This is the pressing member of a hand screw press, 2,000 a year: it doesn't turn, and a rotating Tr22x3 left-handed nut drives it 120 mm up and down with 10 kN, or 35 kN and 62 N m if forced. With the top of its 48 mm long, 22 mm guide bush as datum, the nut's underside is at +126 mm, its thread runs 31 mm up from there, and a bore of 23 mm stays open above it to +276 mm; both faces, at 0 and +126, are to end the travel. A fixed key 8 mm wide and 38 mm long, centred at −25 mm, points at the ram from the back with its tip 5 mm off the axis, and when raised the flat pressing end should stand about 10 mm below the bush, in a workshop with plaster dust.

One piece avoids a joint in the thrust line, so the plain ram, the stop collar and the screw are turned together from 42CrMo4 bar. The two stop faces are 126 mm apart and the travel is 120, so the collar is 6 mm thick. It is 30 mm across.

The plain part is 21.94 mm in diameter and 178 mm long. It is ground, with a 3 mm undercut below the collar where the wheel runs out. The pressing tip is hardened against wear.

The key's groove is 160 mm long: 120 of travel, 38 of key and 1 mm spare at each end. Its floor lies 4.5 mm off the axis, clear of the key's tip.

The screw starts after a relief 18 mm in diameter and 6 mm long, the smallest section: 10,000 / 254 = 39 MPa, or 138 MPa at 35 kN, where the 62 N m add 54 MPa of shear, 167 MPa together. The grooved length above the key is weaker still: it keeps 328 mm², but 1.15 mm off centre, and a round core of only 15.5 mm for the torque. When forced, the groove's floor sees 136 MPa and about 85 MPa of shear, some 200 MPa together. Quenched and tempered, 42CrMo4 yields at 650 MPa or more, so both hold. With the collar the screw is 154 mm long. That keeps about 26 mm of thread in the nut at the bottom of the travel and clears the closed bore by 2 mm at the top.

The part in FreeCAD (millimetres):

```python
"""Ram. The pressing face is z = 0; above the plain ram, with the key's groove at its back, stand the stop collar and the screw."""

import math

import FreeCAD as App
import Part
from FreeCAD import Vector

EDGE = 0.5
RUN_PLAY = 0.06
FRAME_Z = 305
FLOOR_H = 45
RAM_D = 22
BUSH_FLANGE_H = 3
RAM_Z, STROKE, RAISE = 253, 120, 42  # RAM_Z and FRAME_Z are heights above the bench; at RAM_Z the ram stands RAISE below its highest place
LEAD, FLANK, THREAD_DEPTH, THREAD_ROOT = 3, 15, 1.75, 1.05  # locks itself at a friction of 0.045 or more
COLLAR_D, COLLAR_H, RELIEF_D, RELIEF_L = 30, 6, 18, 6  # the collar ends the stroke both ways
UNDERCUT_D, UNDERCUT_W = 21, 3  # run-out for the grinding wheel
RAM_L = FRAME_Z + FLOOR_H + BUSH_FLANGE_H + STROKE - RAISE - RAM_Z
KEY_W = 8
KEY_L = 38
KEY_AT = 23
KEY_TIP = 5
GROOVE_FLOOR, GROOVE_L = KEY_TIP - EDGE, STROKE + KEY_L + 2
GROOVE_AT = FRAME_Z + KEY_AT - RAM_Z - RAISE + STROKE / 2
NUT_H = 28
SCREW_L = COLLAR_H + STROKE + NUT_H
BACK = 90


def turned(points):
    """A solid of revolution about z from (radius, z) corners."""
    corners = [Vector(x, 0, z) for x, z in points]
    section = Part.Face(Part.makePolygon(corners + corners[:1]))
    return section.revolve(Vector(0, 0, 0), Vector(0, 0, 1), 360)


def radial_slot(angle, length, width, z, r0, r1):
    """An upright slot's shape, with round ends and its middle at z, from r0 to r1 off the ram's axis."""
    x, y = (length - width) / 2, width / 2
    a, b, c, d = Vector(-x, -y, 0), Vector(x, -y, 0), Vector(x, y, 0), Vector(-x, y, 0)
    outline = Part.Wire([
        Part.LineSegment(a, b).toShape(),
        Part.Arc(b, Vector(x + y, 0, 0), c).toShape(),
        Part.LineSegment(c, d).toShape(),
        Part.Arc(d, Vector(-x - y, 0, 0), a).toShape(),
    ])
    slot = Part.Face(outline).extrude(Vector(0, 0, r1 - r0))
    return slot.transformed(radial(angle, r0, z).toMatrix())


def thread(root_r, way, turns):
    """Left-handed turns of the trapezoidal groove; it opens outward (1) or inward (-1) from its root."""
    deep = THREAD_DEPTH + 0.5
    mouth_r, root, mouth = root_r + way * deep, THREAD_ROOT / 2, THREAD_ROOT / 2 + deep * math.tan(math.radians(FLANK))
    profile = Part.makePolygon([
        Vector(root_r, 0, -root),
        Vector(mouth_r, 0, -mouth),
        Vector(mouth_r, 0, mouth),
        Vector(root_r, 0, root),
        Vector(root_r, 0, -root),
    ])
    helix = Part.makeLongHelix(LEAD, turns * LEAD, root_r, 0, True)
    return Part.Wire(helix).makePipeShell([profile], True, True)


def radial(angle, r, z):
    """A place at distance r from the ram's axis, its z pointing outward."""
    turn = App.Rotation(Vector(0, 0, 1), angle) * App.Rotation(Vector(0, 1, 0), 90)
    return App.Placement(Vector(0, 0, z), turn) * App.Placement(Vector(0, 0, r), App.Rotation())


r, neck, collar, root, crest = (RAM_D - RUN_PLAY) / 2, UNDERCUT_D / 2, COLLAR_D / 2, RELIEF_D / 2, RAM_D / 2
under, seat, top = RAM_L - UNDERCUT_W, RAM_L + COLLAR_H, RAM_L + SCREW_L
ram = turned([(0, 0), (r - 1, 0), (r, 1), (r, under), (neck, under), (neck, RAM_L), (collar, RAM_L), (collar, seat), (root, seat),
              (root, seat + RELIEF_L), (crest, seat + RELIEF_L), (crest, top - crest + root), (root, top), (0, top)])
ram = ram.cut(radial_slot(BACK, GROOVE_L, KEY_W, GROOVE_AT, GROOVE_FLOOR, RAM_D))
floor_edges = [e for e in ram.Edges if all(abs(v.Y - GROOVE_FLOOR) < 1e-4 for v in e.Vertexes)]
ram = ram.makeFillet(EDGE, floor_edges)
groove = thread(crest - THREAD_DEPTH, 1, math.ceil((top - seat) / LEAD))
ram = ram.cut(groove.translated(Vector(0, 0, seat + LEAD)))

result = ram
Part.show(result)
```
